A Roots vacuum pump without water cooling is driven at 2,890 rpm through a jaw coupling, which sits in a slotted lantern. A fan on the coupling is to draw cooling air through that lantern.

- Mounting: the back of the pump-side hub, 95 mm in diameter and 50 mm long. It has four M6 threads, 12 mm deep, on a 72 mm circle. Stations count from this face, positive toward the motor.
- A shaft sleeve of 50 mm meets the same face. Its last 4 mm taper to 47 mm.
- Fixed screw heads on a 114 mm circle reach to -6.7 mm.
- The air leaves outward through guard slots between -13.7 and +22.3 mm.
- Nothing may turn outside a radius of 96 mm, so that fingers stay clear behind the guard.
- Ambient 5 to 40 °C, continuous duty.
- 400 a year.

Air has to leave outward, so the blades stand nearly radially. One 3 mm sheet of mild steel gives disc, arms and blades: a laser-cut star, bent and then zinc plated.

Eight arms, 22 mm wide, carry blades 32 mm long and 24 mm high. The blades point toward the motor, beside the hub, and end at +21 mm, still within the guard's slots. In the flat blank each blade comes within about 3 mm of the next arm, so eight blades could hardly be higher. The arms' corners turn at 94.6 mm, inside the 96 allowed.

The disc leaves 3.7 mm to the fixed screw heads, and its 50 mm bore clears the sleeve's tapered end. A 6 mm hole at the inner end of each bend frees the blade from the disc.

A blade of 19 g pulls with 0.019 × 0.076 × 303² = 0.13 kN, about 10 mm above its arm. That bends the arm's 19 × 3 mm neck with about 47 N/mm². The blade also stands 17 mm to the side of the neck's middle; this and the straight pull of blade and arm add about 19 N/mm². Mild steel bears the 66 N/mm² easily.

The model, in CadQuery:

```python
"""Coupling fan. z = 0 is the disc's face away from the hub, at station -3; +z points to the motor."""

from math import asin, cos, degrees, hypot, radians, sin
import cadquery as cq

SEAL_D = 50
FAN_R, FAN_HUB_R, FAN_T, FAN_BLADES, FAN_ARM, FAN_BLADE_R, FAN_BLADE_H, FAN_PCD = 92, 54, 3, 8, 22, 60, 24, 72
FAN_ROOT_R = (FAN_BLADE_R - FAN_HUB_R) / 2   # of the arms' roots, and of the bend relief between hub and blade
CLEAR = {3: 3.4, 5: 5.5, 6: 6.6, 8: 9, 12: 13.5}


def polar(r, angle, x=0):
    return x + r * cos(radians(angle)), r * sin(radians(angle))


def circle_of(d, n=4, start=45):
    return [polar(d / 2, start + k * 360 / n) for k in range(n)]


fold = (
    cq.Workplane("YZ", origin=(FAN_BLADE_R, 0, 0))
    .moveTo(-FAN_T, 0)
    .lineTo(0, 0)
    .tangentArcPoint((2 * FAN_T, 2 * FAN_T), relative=False)
    .lineTo(2 * FAN_T, FAN_BLADE_H)
    .lineTo(FAN_T, FAN_BLADE_H)
    .lineTo(FAN_T, 2 * FAN_T)
    .tangentArcPoint((0, FAN_T), relative=False)
    .lineTo(-FAN_T, FAN_T)
    .close()
    .extrude(FAN_R - FAN_BLADE_R)
)
blade = (
    cq.Workplane("XY")
    .box(FAN_R, FAN_ARM, FAN_T, centered=False)
    .translate((0, -FAN_ARM, 0))
    .union(fold)
)

fan = cq.Workplane("XY").circle(FAN_HUB_R).extrude(FAN_T)
for k in range(FAN_BLADES):
    fan = fan.union(blade.rotate((0, 0, 0), (0, 0, 1), k * 360 / FAN_BLADES))
fan = fan.cut(
    cq.Workplane("XY")
    .polarArray(FAN_HUB_R + FAN_ROOT_R, 0, 360, FAN_BLADES)
    .circle(FAN_ROOT_R)
    .extrude(FAN_T)
)

# the corners where the arms' straight sides run into the hub
roots = circle_of(2 * FAN_HUB_R, FAN_BLADES, -degrees(asin(FAN_ARM / FAN_HUB_R)))
fan = (
    fan.edges("|Z")
    .filter(lambda e: any(hypot(e.Center().x - x, e.Center().y - y) < 0.1 for x, y in roots))
    .fillet(FAN_ROOT_R)
)

fan = fan.cut(cq.Workplane("XY").circle(SEAL_D / 2).extrude(FAN_T))
fan = fan.cut(cq.Workplane("XY").pushPoints(circle_of(FAN_PCD)).circle(CLEAR[6] / 2).extrude(FAN_T))

result = fan
```
